A brake pedal needs an adjustable rest stop that also carries its return spring. Zero is the inner face of the pedal's hub, which is 16 mm thick. There, 36 mm from the pivot, a 6.6 mm hole takes an M6 × 25 screw from outside.

The fixed step that your part rests on spans 1 to 16 mm from zero. At the middle setting its face is 8 mm from the screw's axis. The toe is 128 mm from the pivot, and its height must be settable by at least 8 mm up and down, with a spanner applied from beyond the step.

The spring's hook, of 1.6 mm wire, sits 28.5 mm from zero and pulls sideways with up to 75 N. Outdoor use, 400 a year.

Eight millimetres at the toe means 8 × 36 / 128 = 2.3 mm at the stop. An eccentric does this without loose shims: a 16 mm round body with its M6 thread 3 mm off centre gives about 10 mm each way. The screw locks it at any angle.

The body is 22 mm long, so it covers the whole step. Two 14 mm flats begin 18 mm from the hub, where a spanner clears the step. The thread is 11 mm deep for the 9 mm that the screw reaches in, and leaves a 2 mm wall on the thin side.

Beyond the body a cone leads to a 4.5 mm neck for the hook, closed by an 8.5 mm head that keeps the wire on. At the neck's root, 75 N × 4.5 mm gives about 38 MPa, so free-cutting steel 11SMnPb30 will do. It is turned, milled and nickel plated for outdoor use.

CAD program (CadQuery, mm):

```python
"""Stop pin."""

import math
import cadquery as cq

PITCH = {6: 1, 8: 1.25, 10: 1.5}
EDGE = 0.5  # chamfer of turned ends
STOP_D = 16
STOP_THROW = 3
STOP_PIN, STOP_THREAD = (STOP_D, 22, 14, 28.5), 11
PIN_NECK_D, PIN_HEAD_D, PIN_HEAD, PIN_SEAT, PIN_CONE, PIN_FLATS_L = 4.5, 8.5, 2, 2, 2, 4


def core_hole(d):
    return math.ceil((d - PITCH[d]) * 10) / 10


def tapped(d, depth):
    """The room of a blind tapped hole that runs up from z = 0: the thread, and two pitches of core hole beyond."""
    thread = cq.Workplane("XY").circle(d / 2).extrude(depth)
    core = cq.Workplane("XY").circle(core_hole(d) / 2).extrude(depth + 2 * PITCH[d])
    return thread.union(core)


def flats(across, start, length):
    """Two spanner flats, facing along y."""
    return (
        cq.Workplane("XY", origin=(0, 0, start))
        .pushPoints([(0, side * (across / 2 + 5)) for side in (1, -1)])
        .box(40, 10, length, centered=(True, True, False))
    )


def spring_pin(d, length, across, seat, throw):
    """It stands on a screw off its centre."""
    neck, head = PIN_NECK_D / 2, PIN_HEAD_D / 2
    return (
        cq.Workplane("XZ")
        .polyline([
            (0, 0),
            (d / 2, 0),
            (d / 2, length),
            (neck, length + PIN_CONE),
            (neck, seat + PIN_SEAT),
            (head, seat + PIN_SEAT),
            (head, seat + PIN_SEAT + PIN_HEAD),
            (0, seat + PIN_SEAT + PIN_HEAD),
        ])
        .close()
        .revolve(360, (0, 0, 0), (0, 1, 0))
        .faces(">Z")
        .chamfer(EDGE)
        .cut(flats(across, length - PIN_FLATS_L, PIN_FLATS_L + PIN_CONE))
        .cut(tapped(6, STOP_THREAD).translate((throw, 0, 0)))
    )


result = spring_pin(*STOP_PIN, STOP_THROW)
```
